Three rows of rectifiers feed one upright -48 V conductor, which passes their current up to the batteries and loads of a cabinet. Heights in mm above the floor.

- Each row adds up to 200 A through a braid bolted on from behind, M8, at 668, 722.5 and 777. There is no room for a loose nut in front.
- Battery branch: 50 wide, two M8 bolts at 1395 and 1420. Load branch: the same at 1510 and 1535. Either may take all 600 A.
- Insulators, M8, at 625, 1020, 1310 and 1605. All fixings are on one vertical line.
- An earthed plate lies at 600, and the edge of the positive conductor is 55 to the side of that line.
- At most 2 A/mm2; room air up to 40 °C.
- 2,000 a year.

600 A at 2 A/mm2 asks for 300 mm2 of copper at the weakest place. That is at the top braid, where the hole for a pressed-in M8 nut is 10.5 mm: a 50 x 8 mm bar keeps (50 - 10.5) x 8 = 316 mm2, or 1.9 A/mm2. A 40 mm bar would keep only 236 mm2. The 50 mm width also matches the branches, so they lap over their full face.

From the top braid to the battery branch is 618 mm, about 27 microhms, so full current makes some 10 W of heat.

The bar stays straight and flat: sawn from stock, drilled in a jig and tin plated, so the joints stay low in resistance. Eight 9 mm holes take the insulator and branch bolts. The bar runs from 610 to 1625, which leaves 10 mm to the earthed plate, 30 mm to the positive conductor and 20 mm past the last insulator's bolt.

The model, in CadQuery:

```python
"""Negative riser: y runs up the bar from its foot, 610 above the floor, and z = 0 is its rear face."""

import cadquery as cq

SKIN = 1.2
CLINCH = {3: 4.2, 5: 6.4, 6: 8.7, 8: 10.5, 10: 14}  # holes for self-clinching nuts
ROW = 54.5
DECKS = [649 + k * ROW for k in range(4)]   # three rectifier rows and the controller row
BOARD_T = 3.2
SIGNAL_T = 2
BOARD_H = 8 - SKIN                          # on 8 mm standoffs
BOARD_TOP, SIGNAL_TOP = BOARD_H + BOARD_T, BOARD_H + SIGNAL_T
BOARD_TOPS = [z + top for z, top in zip(DECKS, [BOARD_TOP] * 3 + [SIGNAL_TOP])]
TERMINAL = 18
BAR_W = 50
BAR_T = 8
BAR_BOLTS = 25
RISER_FOOT = 610
FOOT_Z = 625
RAILS = (1020, 1310, 1605)
BATTERY_RUN, LOAD_RUN, LINK_RISE = 1335, 1450, 60

TERMINAL_Z = [z + TERMINAL / 2 for z in BOARD_TOPS[:3]]
LINK_BOLTS = [run + LINK_RISE + k * BAR_BOLTS for run in (BATTERY_RUN, LOAD_RUN) for k in (0, 1)]


def flat_bar(x, y, holes, origin=(0, 0)):
    """A straight copper bar; holes are listed by diameter. All is given in the front view; the origin is the point that becomes (0, 0)."""
    bar = (
        cq.Workplane("XY")
        .box(max(x) - min(x), max(y) - min(y), BAR_T, centered=False)
        .translate((min(x) - origin[0], min(y) - origin[1], 0))
        .faces(">Z")
        .workplane(origin=(0, 0, 0))
    )
    for d, points in holes.items():
        bar = bar.pushPoints([(u - origin[0], v - origin[1]) for u, v in points]).hole(d)
    return bar


holes = {9: [(0, z) for z in (FOOT_Z, *RAILS, *LINK_BOLTS)], CLINCH[8]: [(0, z) for z in TERMINAL_Z]}

result = flat_bar((-BAR_W / 2, BAR_W / 2), (RISER_FOOT, RAILS[-1] + 20), holes, (0, RISER_FOOT))
```
